- Driving half of a slipping clutch in a toy's gearbox. It turns a cam that lifts the toy, and must slip when a child holds the legs.
- Datum: the clutch face, square to the shaft.
- A 12-tooth pinion drives it: module 0.5, 20°, profile shift +0.35, centre distance 13. Its teeth cover the 4 mm behind the datum.
- Shaft: a 3 mm steel journal, on which the wheel turns and slides when it slips.
- Mating face: six radial ridges, 0.7 high, from radius 2.8 to 5.2. They are 0.8 wide on top, with 45° flanks.
- A coil spring, 3.4 inside and 4.6 outside, presses on the back with 7.6 N.
- Lifting takes up to 21 mN m; slip is wanted at about 45.
- 28 rpm, greased. 200,000 a year.

A 13 mm centre distance with 12 teeth calls for 40: 0.5 × (12 + 40) / 2. The profile shift is −0.35, to balance the pinion's. I mould the wheel in acetal, which slides well on the steel journal.

Six grooves in the clutch face match the ridges' section and run 0.2 further at each end, so the ridges' ends stay clear. At a mean radius of 4, the spring and 45° flanks hold 7.6 × 4 = 30 mN m without friction. That is already above the 21 needed. Friction should bring it near 45, to be tested.

At that torque the teeth carry 45 / 10 = 4.5 N over a width of 2.5.

The bore is 3.1, free to turn and slide. The back is sunk by 1 only outside radius 5.8. The spring keeps its flat seat, the grooves keep 1.8 behind them, and the gate hides in the sunk ring.

The part in FreeCAD (millimetres):

```python
"""Cam clutch wheel. Its back lies at z = 0, and the clutch face, which is the datum, at z = 2.5."""

import math
import FreeCAD as App
import Part
from FreeCAD import Vector

LEAD_IN = 0.3
MODULE, PRESSURE_ANGLE, BACKLASH, SHIFT = 0.5, 20, 0.1, 0.35
WHEEL_TEETH = 40
GEAR_W = 2.5
WEB_DEPTH = 1
PIN_D = 2
RUN_D = 2.1
JOURNAL_D = 3
DOGS, DOG_R, DOG_H, DOG_TOP = 6, (2.8, 5.2), 0.7, 0.8  # face ratchet with 45 degree flanks


def prism(points, direction):
    """The solid swept by a closed polygon along a direction."""
    return Part.Face(Part.makePolygon(points + points[:1])).extrude(direction)


def lathe(profile):
    """A profile of (r, z), revolved about the z axis."""
    points = [Vector(r, 0, z) for r, z in profile]
    face = Part.Face(Part.makePolygon(points + points[:1]))
    return face.revolve(Vector(0, 0, 0), Vector(0, 0, 1), 360)


def bore(d, z0, z1):
    """A bore along z with a lead-in at both ends."""
    r = d / 2
    return lathe([(0, z0), (r + LEAD_IN / 2, z0), (r, z0 + LEAD_IN), (r, z1 - LEAD_IN), (r + LEAD_IN / 2, z1), (0, z1)])


def flank(teeth, shift):
    """Radius and half angle of an involute tooth at its root, its base, midway and its tip."""
    pressure, pitch = math.radians(PRESSURE_ANGLE), MODULE * teeth / 2
    base, root, tip = pitch * math.cos(pressure), pitch + MODULE * (shift - 1.25), pitch + MODULE * (shift + 1)
    thickness = MODULE * (math.pi / 2 + 2 * shift * math.tan(pressure)) - BACKLASH / 2

    def involute(angle):
        return math.tan(angle) - angle

    def half(r):
        return math.degrees(thickness / (2 * pitch) + involute(pressure) - involute(math.acos(min(base / r, 1))))

    return [(r, half(r)) for r in (root, base, (base + tip) / 2, tip)]


def toothed(teeth, side_points):
    """A wheel's outline from the points of one flank."""
    def at(r, degrees):
        angle = math.radians(degrees)
        return Vector(r * math.cos(angle), r * math.sin(angle), 0)

    edges = []
    for k in range(teeth):
        middle = 360 * k / teeth
        rising = [at(r, middle - half) for r, half in side_points]
        falling = [at(r, middle + half) for r, half in side_points]
        root_r, root_half = side_points[0]
        edges += [
            Part.makeLine(rising[0], rising[1]),
            Part.Arc(rising[1], rising[2], rising[3]).toShape(),
            Part.makeLine(rising[3], falling[3]),
            Part.Arc(falling[3], falling[2], falling[1]).toShape(),
            Part.makeLine(falling[1], falling[0]),
            Part.makeLine(falling[0], at(root_r, 360 * (k + 1) / teeth - root_half)),
        ]
    return Part.Face(Part.Wire(edges))


def web(teeth, inner_r):
    """Thins a wheel between hub and rim, from its back."""
    r = MODULE * teeth / 2 - 2.2
    return lathe([(inner_r, 0), (inner_r + 0.1, WEB_DEPTH), (r - 0.1, WEB_DEPTH), (r, 0)])


def dogs(z):
    """The grooves in the face at z that take the ratchet ridges."""
    more = 0.2
    x0, x1 = DOG_R[0] - more, DOG_R[1] + more
    groove = prism([
        Vector(x0, -DOG_TOP / 2 - DOG_H, z),
        Vector(x0, DOG_TOP / 2 + DOG_H, z),
        Vector(x0, DOG_TOP / 2, z - DOG_H),
        Vector(x0, -DOG_TOP / 2, z - DOG_H),
    ], Vector(x1 - x0, 0, 0))
    return [groove.rotated(Vector(0, 0, 0), Vector(0, 0, 1), 360 * k / DOGS) for k in range(DOGS)]


gear = toothed(WHEEL_TEETH, flank(WHEEL_TEETH, -SHIFT)).extrude(Vector(0, 0, GEAR_W))
for groove in dogs(GEAR_W):
    gear = gear.cut(groove)
gear = gear.cut(web(WHEEL_TEETH, 5.8))
gear = gear.cut(bore(JOURNAL_D + RUN_D - PIN_D, 0, GEAR_W))

result = gear
Part.show(result)
```
